A conveyor belt on a boat is tightened by sliding its lower bearing plates along the rails. This part is the fixed point from which one plate is pushed.

- The rail's outer face is 60 mm high, with M5 nut slots along it at the centre and 20 mm above and below.
- The bearing plate lies on the same face and is 15 mm thick. Four M5 screws of its own clamp it to the slots, and are slackened only to adjust the belt. An M6 × 50 adjusting screw, parallel to the rail and at mid-height, must press squarely on its end.
- The screw needs room for a lock nut and about 10 mm of adjustment.
- Force along the rail: 1180 N if the belt jams and one side takes it all, 590 N from each of the two runs that meet at the lower shaft.
- Regularly submerged; adjusted with hand tools.
- Needed: 40 a year.

A jam pulls the bearing plate with 1180 N straight along the slots, and only friction holds plate and part. The part's two M5 screws at about 2.5 kN each, with a friction of 0.15, give 750 N, which is too little alone. The plate's own four screws give another 1500 N, and together they hold 2250 N. So all six must be tight before the belt runs. The part's two sit in the outer slots, 20 mm either side of the adjusting screw, so the push passes midway between them.

The body is 19.05 mm square 6061-T6 bar, sawn to the rail's 60 mm height. Its middle lies 9.5 from the rail, so the M6 screw meets the 15 mm plate with its whole tip. The thread goes right through, which gives 19 mm of engagement in aluminium, three times the screw's diameter. That matters for a thread that is turned again and again in salt water.

Two plain 5.5 mm holes and one tapped hole are all the machining. The block has no handedness and fits either rail.

CAD program (FreeCAD, mm):

```python
"""Tension block, drawn about its middle: X runs along the rail, Y up the rail's face, Z out from it."""

import FreeCAD as App
import Part
from FreeCAD import Vector

CLEAR = {3: 3.4, 4: 4.5, 5: 5.5, 6: 6.6, 8: 9}  # ISO 273, medium
RAIL = 20
RAIL_SLOTS = (-20, 0, 20)
RAIL_HALF = RAIL * len(RAIL_SLOTS) / 2
TENSION_BAR = 19.05


def drill(shape, places, d, depth):
    """Holes down the -Z of each place."""
    return shape.cut([Part.makeCylinder(d / 2, depth, origin, z * -1) for origin, z in places])


part = Part.makeBox(
    TENSION_BAR, 2 * RAIL_HALF, TENSION_BAR,
    Vector(-TENSION_BAR / 2, -RAIL_HALF, -TENSION_BAR / 2),
)
part = drill(part, [(Vector(0, w, TENSION_BAR / 2), Vector(0, 0, 1)) for w in (-20, 20)], CLEAR[5], TENSION_BAR)
part = drill(part, [(Vector(TENSION_BAR / 2, 0, 0), Vector(1, 0, 0))], 6, TENSION_BAR)

result = part
Part.show(result)
```
